Between the outer dial and the crystal of a dial gauge there is a gap to be filled, and both have to be held.

- The part lies loose in the bezel's bore, 78.4 mm, and goes in and comes out by hand from the front.
- Below it: the dial's flat face. The scale's ticks reach out to 71.65 mm diameter, rounded ends included, and must stay visible, also when viewed at a slant.
- Above it, 2.7 mm from the dial: the crystal's flat edge, from 75.2 to 78.2 mm diameter. An O-ring presses the crystal down evenly, and this part passes the force on.
- A pointer sweeps out to 68 mm diameter in the same space.
- It is in full view, so it should look clean and bright.
- Needed: 3,000 a year.

A plain ring with a 71.4 mm bore would hold the dial, but its 2.7 mm wall would hide the ticks from the side. The inside is therefore a cone. It opens from 71.4 mm at the dial to 76 mm under the crystal, about 44° from the axis, so the scale stays visible at a slant. The ring covers only the last 0.125 mm of the ticks, their rounded ends; more than 5 mm of each stays in view.

The foot is 3.45 mm wide and holds the dial near its rim. The top is a 1.15 mm wide land under the crystal's flat edge, so the O-ring's force goes straight down. At the bore a 0.3 mm high land avoids a knife edge.

The outside is 78.3 mm, only 0.05 mm from the bezel on each side, and a closed ring could jam in such a fit. A 0.4 mm slit lets it close by 0.4/π = 0.13 mm in diameter while it is put in or taken out.

It is turned from aluminium tube, slit and then anodised bright.

The model, in CadQuery:

```python
"""Dial ring."""

import cadquery as cq

RING_D = 78.3
RING_BORE = 71.4
RING_MOUTH = 76
RING_H = 2.7
RING_LAND = 0.3
RING_GAP = 0.4
BEZEL_BORE = 78.4

# split spacer between outer dial and crystal
ring = (
    cq.Workplane("XZ")
    .polyline([
        (RING_BORE / 2, 0),
        (RING_D / 2, 0),
        (RING_D / 2, RING_H),
        (RING_MOUTH / 2, RING_H),
        (RING_BORE / 2, RING_LAND),
    ])
    .close()
    .revolve(360, (0, 0, 0), (0, 1, 0))
    .cut(cq.Workplane("XY").box(RING_GAP, 10, 10).translate((0, BEZEL_BORE / 2, 0)))
)

result = ring
```
